This deck parts a micro servo's gears from the motor and potentiometer below, and locates their axes. Datum: centre of its lower seam, x toward the output, z up.

- Outline 23 x 12 mm, R1; upper seam at z 4.3. Lips of 22 x 11 mm enter 0.6 mm from both neighbours.
- Motor, x -5.8: 8 mm across, face at z 2.2, nose 3 mm across and 0.6 high; its 2.3 mm pinion passes through.
- Gear pin, x -0.3: 1 mm, pressed into the cover above, end at z 1.05. The first gear, 9.5 mm across, rests at z 3.15.
- Output bush, x 5.7: 3 mm, z 1.4 to 3.0, knurled over its top 0.8 mm. A 2.2 mm nose rises from it to z 4.2; only the nose carries the 1.4 mm shaft, and the second gear rests on it.
- Potentiometer, same axis: 7 mm round, square nose 6 mm wide toward the motor, top at z 0.6.
- Four 1.2 mm screws, x ±10, y ±4.5.

Pin and bush each push sideways with up to 25 N. Gears between their axes have 0.04 mm of tooth play. Grease, 0 to 45 °C; 30,000 a year.

Three axes have to stay put in one small piece full of blind seats, so I mould it in PA6-GF30, which is stiff at 0.9 mm walls. The pin's socket and the bush's seat both open upward, so one mould half forms them and their spacing doesn't depend on how the halves meet. I hold it in a 0.09 mm zone: 0.045 mm of error takes 0.033 mm of the 0.04 mm tooth play.

A 0.8 mm floor carries the gears. The bush sits 1.6 mm deep in a 4.6 mm boss. The seat's lead-in and the bush's chamfer leave 1.35 mm of that to bear, where 25 N makes about 6 MPa on average. The shaft pushes on the nose, about 1.4 mm above the seat's middle, so the pressure peaks at the seat's rim: 6.2 x (1 + 6 x 1.4 / 1.35) is about 45 MPa, which is about half the strength of damp PA6-GF30. Four 0.8 mm ribs brace that boss, and their undersides are the potentiometer's seat. A wall round the pocket follows the square nose, so the potentiometer enters one way only.

The pin's socket is 1.02 mm and blind, and a raised 2.6 mm face round it lets the first gear run 0.15 mm clear of the floor. Rebates at both seams take the lips.

CAD program (build123d, mm):

```python
"""Gear deck. Origin in the middle of the lower seam."""

from build123d import *

CASE_L, CASE_W, CORNER_R = 23, 12, 1
BOTTOM_H = 3.3
MIDDLE_H = 9.2
DECK_H = 4.3
MIDDLE_Z = BOTTOM_H
DECK_Z = MIDDLE_Z + MIDDLE_H
WALL = 0.9
DRAFT = 0.5
INSIDE_R = 0.3
LIP_W, LIP_H, LIP_PLAY, LEAD_IN = 0.5, 0.6, 0.05, 0.15  # a stepped lip at each seam
COVER_LIP_PLAY = 0.02  # with the gear pin as a dowel, it lines up the output shaft's upper bearing, in the cover above, with the bush
SEAM_BREAK = 0.1
SCREW_X, SCREW_Y = 10, 4.5
SCREW_CLEAR_D = 1.4
POST_R = 1.25
SCREWS = [(i * SCREW_X, j * SCREW_Y) for i, j in ((-1, -1), (-1, 1), (1, 1), (1, -1))]
MOTOR_PINION, FIRST_WHEEL = (0.2, 9), (0.2, 46)
COARSE_PINION, COARSE_WHEEL = (0.3, 9), (0.3, 31)  # the last two stages, in steel
OUTPUT_X = 5.7
PIN_X = OUTPUT_X - COARSE_WHEEL[0] * (COARSE_PINION[1] + COARSE_WHEEL[1]) / 2
MOTOR_X = PIN_X - FIRST_WHEEL[0] * (MOTOR_PINION[1] + FIRST_WHEEL[1]) / 2
DECK_FLOOR_Z, DECK_FLOOR_T, THRUST_H, THRUST_D = 14.7, 0.8, 0.15, 2.6
END_PLAY = 0.15
TRAY_Z = DECK_FLOOR_Z + DECK_FLOOR_T
FIRST_Z = TRAY_Z + THRUST_H
EDGE = 0.1
BUSH_D = 3
BUSH_H = 1.6
BUSH_RELIEF_D = 1.7
BUSH_PRESS = 0.03
BUSH_BOSS_D, DECK_RIB_W = 4.6, 0.8
PIN_D = 1
PIN_Z = 13.55
SEAT_PLAY = 0.02  # of the gear pin and the motor's bush in the deck
MOTOR_BUSH_D = 3
POT_D = 7
POT_NOSE_W = 6
POT_PLAY = 0.05
POT_Z = DECK_Z + LIP_H
POT_WALL, POT_WALL_H, POT_WALL_X = 0.8, 1.3, -2.2
ON_Z = (Align.CENTER, Align.CENTER, Align.MIN)


def case_outline(inset=0):
    with BuildSketch() as outline:
        RectangleRounded(CASE_L - 2 * inset, CASE_W - 2 * inset, CORNER_R - inset)
    return outline.sketch


def corner_posts(radius):
    """Four squares that reach in from the case's corners and end in a round about each screw."""
    size = 2 * (CASE_L / 2 - SCREW_X + radius)
    with BuildSketch() as posts:
        with GridLocations(CASE_L, CASE_W, 2, 2):
            RectangleRounded(size, size, radius)
    return posts.sketch


def room_outline(wall=WALL, post=POST_R):
    """The room inside the walls, less the screw posts."""
    with BuildSketch() as room:
        Rectangle(CASE_L - 2 * wall, CASE_W - 2 * wall)
        add(corner_posts(post), mode=Mode.SUBTRACT)
    return room.sketch


def pot_outline(play=0):
    """Round, with a square nose over the legs, so that it fits its pocket one way only."""
    with BuildSketch() as outline:
        Circle(POT_D / 2 + play)
        Rectangle(POT_D / 2 + play, POT_NOSE_W + 2 * play, align=(Align.MAX, Align.CENTER))
    return outline.sketch


def level(part, z):
    """The edges of a part that lie flat at a height."""
    return part.edges().filter_by(lambda e: abs(e.bounding_box().min.Z - z) < 1e-4 and e.bounding_box().size.Z < 1e-4)


def rounded_room(floor, top, post=POST_R):
    """A room with its inside corners rounded for the melt."""
    with BuildPart() as room:
        extrude(Plane.XY.offset(floor) * room_outline(post=post), top - floor)
        fillet([e for e in room.edges().filter_by(Axis.Z) if abs(e.center().X) > SCREW_X + EDGE or abs(e.center().Y) > SCREW_Y + EDGE], INSIDE_R + EDGE)
        fillet(level(room, floor), INSIDE_R)
    return room.part


under, tray, pot_seat = DECK_FLOOR_Z - DECK_Z, TRAY_Z - DECK_Z, POT_Z - DECK_Z
with BuildPart() as deck:
    extrude(Plane.XY.offset(DECK_H) * case_outline(), -DECK_H, taper=DRAFT)
    chamfer(level(deck, DECK_H), SEAM_BREAK)
    # Rebates for the lips above and below, and the gear tray
    extrude(case_outline(LIP_W - LIP_PLAY), LIP_H, mode=Mode.SUBTRACT)
    extrude(Plane.XY.offset(DECK_H) * case_outline(LIP_W - COVER_LIP_PLAY), -LIP_H, mode=Mode.SUBTRACT)
    add(rounded_room(tray, DECK_H), mode=Mode.SUBTRACT)
    # Room for the motor's head; the boss for the output's bush stands on four ribs, which are the potentiometer's seat
    with BuildSketch():
        add(room_outline())
        with Locations((OUTPUT_X + POT_WALL_X, 0)):
            Rectangle(CASE_L, CASE_W, align=(Align.MIN, Align.CENTER), mode=Mode.SUBTRACT)
        with Locations((OUTPUT_X, 0)):
            add(pot_outline(POT_PLAY + POT_WALL), mode=Mode.SUBTRACT)
            add(pot_outline(POT_PLAY))
            Circle(BUSH_BOSS_D / 2, mode=Mode.SUBTRACT)
            for angle in (0, 90):
                Rectangle(POT_D + POT_WALL, DECK_RIB_W, angle, mode=Mode.SUBTRACT)
    extrude(amount=under, mode=Mode.SUBTRACT)
    # Wall of the potentiometer's pocket
    with BuildSketch(Plane.XY.offset(pot_seat)):
        with Locations((OUTPUT_X, 0)):
            add(pot_outline(POT_PLAY + POT_WALL))
            add(pot_outline(POT_PLAY), mode=Mode.SUBTRACT)
    extrude(amount=-POT_WALL_H)
    chamfer(deck.faces().sort_by(Axis.Z)[0].inner_wires()[0].edges(), LEAD_IN)
    # Boss with a blind socket for the gear pin, and a thrust face for the first gear
    with BuildSketch():
        with Locations((PIN_X, 0)):
            Circle(THRUST_D / 2)
            Rectangle(OUTPUT_X - POT_D / 2 - POT_WALL - PIN_X, THRUST_D, align=(Align.MIN, Align.CENTER))
    extrude(amount=under)
    with Locations((PIN_X, 0, tray)):
        Cylinder(THRUST_D / 2, THRUST_H, align=ON_Z)
    with Locations((PIN_X, 0, tray + THRUST_H)):
        CounterSinkHole((PIN_D + SEAT_PLAY) / 2, PIN_D / 2 + LEAD_IN, FIRST_Z - PIN_Z + END_PLAY, 90)
    # Seat for the output's bush, whose floor takes a downward push on the output shaft
    with Locations((OUTPUT_X, 0, tray)):
        CounterSinkHole((BUSH_D - BUSH_PRESS) / 2, BUSH_D / 2 + LEAD_IN, BUSH_H, 90)
        Hole(BUSH_RELIEF_D / 2)
    # Seat for the motor's bush, and screw holes
    with Locations(Plane((MOTOR_X, 0, under), z_dir=(0, 0, -1))):
        CounterSinkHole((MOTOR_BUSH_D + SEAT_PLAY) / 2, MOTOR_BUSH_D / 2 + LEAD_IN, WALL, 90)
    with Locations(SCREWS):
        Cylinder(SCREW_CLEAR_D / 2, DECK_H, align=ON_Z, mode=Mode.SUBTRACT)

result = deck.part
```
